On the nose of a hollow motor shaft, inside a greased gear, a nut must press the gear's wave generator, a sleeve and a bearing ring together against a shoulder, and hold them there against about 220 N of thrust at 2400 rpm. The nose has an M27 × 1 thread that reaches 6 mm ahead of the wave generator's front face, the first 1.5 mm of it relieved; a 20 mm cable tube comes out of the shaft and turns slowly, and grease must not creep along it into the motor. Screw heads on a 40 mm circle begin 16 mm ahead of that same face, and 1200 nuts are used a year.

The gap between shaft and cable tube opens right at the nut, so the nut carries the seal as well. A separate seal carrier would have to fit in the same 16 mm.

It is 10.5 mm long, 5.5 mm short of the screw heads. The rear 6.5 mm carry the M27 × 1 thread, which engages over 4.5 mm, ample for the thrust; thread lock keeps it from turning loose. The front 4 mm are bored to 28 mm for a standard 20 × 28 × 4 lip seal that runs on the tube.

The outside is 35 mm, with two flats for a 32 mm spanner cut over the front 6 mm only. The rear stays round and presses on the wave generator with a full face. Beside the seal the flats leave 1.9 mm of wall. C45 gives the fine thread its strength, and the nut is turned, threaded and milled from bar.

CAD program (CadQuery, mm):

```python
"""Large shaft nut."""

import cadquery as cq

FLAT_PLAY = 0.06
LEAD_IN = 0.4
NOSE_L = 6
NUT_FLATS_L = 6

# stations along z
spline_z = 70
nose_z = spline_z - NOSE_L

ball = (30, 42, 7)
nut_flats = 32
tube_seal = (20, 28, 4)

nut_z = nose_z - 0.5 - tube_seal[2]
nose_d = ball[0] - 3


def make_shaft_nut():
    """Set with thread lock, it draws wave generator, sleeve and inner ring against the shaft's shoulder. It holds the seal that runs on the cable tube.
    z runs from the joint's output face toward the motor: the large nut's front is at z = 59.5, and its rear lies on the wave generator's front face at z = 70."""
    r, seat, bore, floor = nut_flats / 2 + 1.5, tube_seal[1] / 2, nose_d / 2, nut_z + tube_seal[2]
    profile = [
        (seat, nut_z + 0.3),
        (seat + 0.3, nut_z),
        (r - LEAD_IN, nut_z),
        (r, nut_z + LEAD_IN),
        (r, spline_z - LEAD_IN),
        (r - LEAD_IN, spline_z),
        (bore + 0.2, spline_z),
        (bore, spline_z - 0.2),
        (bore, floor),
        (seat, floor),
    ]
    nut = cq.Workplane("XZ").polyline(profile).close().revolve(360, (0, 0), (0, 1))

    flats = (
        cq.Workplane("XY", origin=(0, 0, nut_z))
        .pushPoints([(0, side * (nut_flats / 2 - FLAT_PLAY + 2)) for side in (1, -1)])
        .rect(nut_flats, 4)
        .extrude(NUT_FLATS_L)
    )
    return nut.cut(flats)


result = make_shaft_nut()
```
